Please design the pivot between a turbine's regulating ring and one of the links that turn its guide vanes.

Take the ring's upper face as z = 0. The ring is 30 mm thick and has a 14 mm reamed through hole. The link lies above it: 20 mm thick, with a dry bush of 16 mm bore along its whole thickness. The link needs 0.3 mm of play on either side, and must not be able to lift off. Nothing else holds it down.

The link swings a few degrees whenever the flow is adjusted. It pulls or pushes with about 1 kN, and with 4.6 kN at the moment when a jammed vane's safety pin breaks. Water drips here and nobody greases it. Yearly need: 360.

The pin stands out from the ring on one side only, so bending at the ring's face decides its size. At 4.6 kN, acting 10.3 mm above the face, a 14 mm shank has 47 N m / 269 mm³ = 176 MPa. Hardenable 420 stainless steel bears that, and it gives the dry bush a surface that doesn't rust.

It is turned from bar in three steps. The shank is 14.04 mm and 28 mm long, a press fit that ends 2 mm short of the ring's far side. The running part is 15.94 mm and 20.6 mm long: the link's thickness plus 0.3 mm twice. Its shoulder sits on the ring and sets that length. A head of 24 × 6 mm keeps the link on. The bush sees 4,600 / (16 × 20) = 14 MPa at worst.

The model, in build123d:

```python
"""Link pin."""

from build123d import *

PRESS = 0.04
SLIP = 0.06
LINK_T = 20
PIN_D = 16
LINK_PLAY = 0.3


def outline(corners):
    """A sketch through corners (x, y) or (x, y, radius)."""
    with BuildSketch(mode=Mode.PRIVATE) as sketch:
        Polygon(*(corner[:2] for corner in corners), align=None)
        for x, y, r in (corner for corner in corners if corner[2:] and corner[2]):
            fillet(sketch.vertices().sort_by_distance((x, y, 0))[0], r)
    return sketch.sketch


def turned(profile, mode=Mode.ADD):
    return revolve(Plane.XZ * outline(profile), Axis.Z, mode=mode)


def stepped(start, steps, edge=1):
    """A shaft's profile from (diameter, end) of each step, with chamfered shoulders."""
    profile, radii = [(0, start)], [0, *(d / 2 for d, _ in steps), 0]
    for k, (d, end) in enumerate(steps):
        r = d / 2
        for z, way, other in ((start, 1, radii[k]), (end, -1, radii[k + 2])):
            c = min(edge, (r - other) / 2)
            profile += [(r - c, z), (r, z + way * c)][::way] if c > 0.2 else [(r, z)]
        start = end
    return [*profile, (0, start)]


head = LINK_T + 2 * LINK_PLAY
with BuildPart() as pin:
    turned(stepped(-28, [(14 + PRESS, 0), (PIN_D - SLIP, head), (24, head + 6)], 0.5))

result = pin.part
```
